A battery drawer slides into a rover from behind, and its front edge must be caught and held down with no one reaching in. Each front corner of the drawer is 2 mm sheet with an open slot 9.5 mm wide, and slides along a shelf whose top is the datum. The shelf has an M5 thread where the slot comes to rest. The drawer weighs about 7 kg, and a full-speed bump pushes it forward with up to 390 N at each corner. Two catches go into a rover, four a year.

The catch is a headed button that stays on the shelf. Its neck is 9 mm across, for a slot of 9.5, and 2.3 mm high, so 2 mm sheet slides under the head with 0.3 mm to spare. The 16 mm head laps the slot by more than 3 mm on each side and keeps the drawer from jumping.

The head's underside is flat out to 14 mm and then slopes up by 1 mm, which guides a corner that arrives slightly high. A 5.5 mm bore takes an M5 screw. The screw tightens on the button alone, so the drawer stays free to slide.

A bump presses the slot's end on the neck: 390 N on 9 × 2 mm is 22 MPa, little for 6061. The button is turned, drilled and parted off the bar, then tumbled to take off the burrs.

The part in build123d (millimetres):

```python
"""Drawer button."""

from build123d import *

CLEAR = {3: 3.4, 4: 4.5, 5: 5.5, 6: 6.6, 8: 9, 10: 11}
BUTTON_D, BUTTON_NECK, BUTTON_GAP, BUTTON_H = 16, 9, 2.3, 5


def half_section(outline):
    with BuildSketch(Plane.XZ) as section:
        Polygon(*[(d / 2, z) for d, z in outline], align=None)
    return section.sketch


BUTTON_OUTLINE = [(CLEAR[5], 0), (BUTTON_NECK, 0), (BUTTON_NECK, BUTTON_GAP), (BUTTON_D - 2, BUTTON_GAP), (BUTTON_D, BUTTON_GAP + 1), (BUTTON_D, BUTTON_H), (CLEAR[5], BUTTON_H)]

with BuildPart() as button:
    revolve(half_section(BUTTON_OUTLINE), Axis.Z)

result = button.part
```
